An arm is wanted that turns a model servo's rotation into push and pull on a 0.8 mm wire. It mounts on a glass-filled plastic spline of 20 teeth, 3.2 mm over the tips and 2.8 mm over the roots, which stands 2.8 mm up from the horn's underside. The case's top is 0.2 mm below that underside. A 1.4 × 4.5 mm screw with a head 3.3 mm across and 1.1 mm high goes down into the spline and should reach at least 3 mm into it.

The rod pulls 3.9 N at 10 mm from the axis for a few seconds, and owners want other throws between 6 and 12 mm. They also pull the horn off and turn it to reset neutral, so before the screw goes in it has to stay put by itself. Horn and screw head together may rise 7 mm above the underside. 200,000 a year.

Owners push this part on and off, so it should give a little where the filled spline won't: unfilled nylon, moulded. The socket is 0.03 mm smaller than the spline, enough to hold by hand force while neutral is set.

The hub is 6.4 mm across, which leaves 1.6 mm of wall round the spline, and 4 mm high. Above the spline 1 mm of plastic remains under the screw head, which sits in a recess 0.2 mm deep. The screw then has 3.5 mm in the spline, and the head ends 4.9 mm above the underside.

The arm is 1.3 mm thick, flush with the hub's top, and tapers from 5.4 to 3.2 mm wide. At the hub's edge the rod's moment is 3.9 × 6.8 = 27 N mm, which gives about 5 MPa. Four 1 mm holes at 6, 8, 10 and 12 mm take the wire. The mould parts under the arm, so the hub's lower part lies in one half.

The model, in build123d:

```python
"""Horn."""

import math
from build123d import *

DRAFT = 0.5
LEAD_IN = 0.3  # with SMALL_LEAD_IN, the height of the cone at the socket's mouth
SMALL_LEAD_IN = 0.15  # the cone starts this far outside the spline's tips and ends this far inside its roots
SPLINE_D, SPLINE_ROOT_D, SPLINE_TEETH, SPLINE_H = 3.2, 2.8, 20, 2.8
SPLINE_PRESS = 0.03  # the horn pushes on by hand, and stays while neutral is trimmed
HUB_D, HUB_H = 6.4, 4
ARM_L, ARM_T = 14, 1.3
ARM_ROOT_W, ARM_TIP_W = 5.4, 3.2
HORN_EDGE_R = 0.25
ROD_HOLE_D, ROD_HOLE_FIRST, ROD_HOLE_PITCH, ROD_HOLES = 1, 6, 2, 4  # for pushrod wire of 0.8 mm
HORN_SCREW_CLEAR = 1.6
HEAD_SEAT_D, HEAD_SEAT_H = 3.6, 0.2
UP = (Align.CENTER, Align.CENTER, Align.MIN)


def level(z):
    return Plane.XY.offset(z)


def polar(r, degrees):
    return r * math.cos(math.radians(degrees)), r * math.sin(math.radians(degrees))


def spline_outline(z, play=0.0):
    step = 360 / SPLINE_TEETH
    corners = ((SPLINE_D, -0.1), (SPLINE_D, 0.1), (SPLINE_ROOT_D, 0.4), (SPLINE_ROOT_D, 0.6))
    with BuildSketch(level(z)) as outline:
        Polygon(*[polar((d + play) / 2, (k + part) * step) for k in range(SPLINE_TEETH) for d, part in corners], align=None)
    return outline.sketch


underside = HUB_H - ARM_T
with BuildPart() as horn:
    with BuildSketch(level(underside)):
        Circle(HUB_D / 2)
        with BuildLine():
            tip = ARM_L - ARM_TIP_W / 2
            Polyline((tip, ARM_TIP_W / 2), (0, ARM_ROOT_W / 2), (0, -ARM_ROOT_W / 2), (tip, -ARM_TIP_W / 2))
            ThreePointArc((tip, -ARM_TIP_W / 2), (ARM_L, 0), (tip, ARM_TIP_W / 2))
        make_face()
    extrude(amount=ARM_T)
    fillet(horn.edges().group_by(Axis.Z)[-1], HORN_EDGE_R)
    with BuildSketch(level(underside)):
        Circle(HUB_D / 2)
    extrude(amount=-underside, taper=DRAFT)
    # Spline socket, screw hole and the head's seat
    extrude(spline_outline(0, -SPLINE_PRESS), amount=SPLINE_H, mode=Mode.SUBTRACT)
    Cone(SPLINE_D / 2 + SMALL_LEAD_IN, SPLINE_ROOT_D / 2 - SMALL_LEAD_IN, LEAD_IN + SMALL_LEAD_IN, align=UP, mode=Mode.SUBTRACT)
    with Locations((0, 0, HUB_H)):
        CounterBoreHole(HORN_SCREW_CLEAR / 2, HEAD_SEAT_D / 2, HEAD_SEAT_H)
        with Locations(*[(ROD_HOLE_FIRST + k * ROD_HOLE_PITCH, 0) for k in range(ROD_HOLES)]):
            Hole(ROD_HOLE_D / 2)

result = horn.part
```
